The hollow iron base of our welding robot needs a floor that carries its electronics and keeps dust out. We build 1,500 a year.

Datum is the robot's turning axis, x forward, y left, in mm. The opening is a rebate 8 deep in the base's sole: a rectangle from x −382 to 0, y ±169, with 21 corners, joined to a circle of 441 about the datum. M5 threads above it: (−320, ±152), (−200, ±152), (69.4, ±190.8), (203, 0). The sole stands on a flat plate with a 200 hole round the datum.

The circuit board sits on six press-in standoffs with 4.2 shanks: x −304 and −206, y −114, −35 and 44. A battery of 120 g takes M4 screws at (−334, 36) and (−334, 120). A cable tie with an M4 stud goes at (−105, 0). Water that gets in must leave through an M12×1.5 drain plug. The floor must be earthed through the base.

One flat plate can do all of this, so it is laser-cut from 4 mm 5052-H32 and tapped, with no bends. The alloy is soft enough for press-in standoffs. It stays bare, because paint would break the earth path to the base. The sealant insulates the joint, so that path runs through the screws: one M5 screw must go in with a clean, dry thread and a toothed washer under its head, which bites into the bare plate. With the washer's 0.6 mm, that head reaches 3.35 mm below the plate, still within the 4 mm there.

The outline follows the rebate with 0.5 mm of play all round, and flange sealant closes the joint. A 4 mm plate in an 8 mm rebate leaves 4 mm below it, so that the M5 button heads, 2.75 mm high, stay clear of the plate under the base.

Battery and tie screw into M4 threads in the sheet, nearly six turns each, so no nuts are needed underneath. The drain's M12×1.5 thread gets less than three turns, which is enough for a plug that carries nothing. It sits at (20, 0), over the 200 mm hole, where water can fall away.

CAD program (CadQuery, mm):

```python
"""Board tray."""

from math import cos, radians, sin
import cadquery as cq


def polar(radius, angle, centre=(0, 0)):
    return (centre[0] + radius * cos(radians(angle)), centre[1] + radius * sin(radians(angle)))


def grid(xs, ys):
    return [(x, y) for x in xs for y in ys]


BASE_R = 225
BOX_REAR = -385
BOX_HALF = 174
TRAY_T = 4
TRAY_SCREWS = [*grid((-320, -200), (-152, 152)), *(polar(203, angle) for angle in (-70, 0, 70))]
BOARD_AT = (-255, -35)
BOARD_HOLES = grid((-49, 49), (-79, 0, 79))
CLEAR = {3: 3.4, 4: 4.5, 5: 5.5, 6: 6.6, 8: 9, 10: 11, 16: 18.5}


def tray_plan(play=0):
    """The rebate in the base's sole, or the tray that shuts it."""
    rear = BOX_REAR + 3 + play
    return (
        cq.Sketch()
        .push([(rear / 2, 0)])
        .rect(-rear, 2 * (BOX_HALF - 5 - play))
        .reset()
        .vertices()
        .fillet(21 - play)
        .reset()
        .circle(BASE_R - 4.5 - play)
        .clean()
    )


BATTERY_AT, BATTERY_SCREWS, TRAY_TIE = (-334, 78), [(0, -42), (0, 42)], (-105, 0)
TRAY_DRAIN = (20, 0)  # over the 200 hole in the plate under the base

result = (
    cq.Workplane("XY")
    .placeSketch(tray_plan(0.5))
    .extrude(TRAY_T)
    .faces(">Z")
    .workplane(origin=(0, 0, 0))
    .pushPoints(TRAY_SCREWS)
    .hole(CLEAR[5])
    .pushPoints([(BOARD_AT[0] + x, BOARD_AT[1] + y) for x, y in BOARD_HOLES])
    .hole(4.2)
    .pushPoints([TRAY_TIE, *((BATTERY_AT[0], BATTERY_AT[1] + y) for _, y in BATTERY_SCREWS)])
    .hole(4)
    .pushPoints([TRAY_DRAIN])
    .hole(12)
)
```
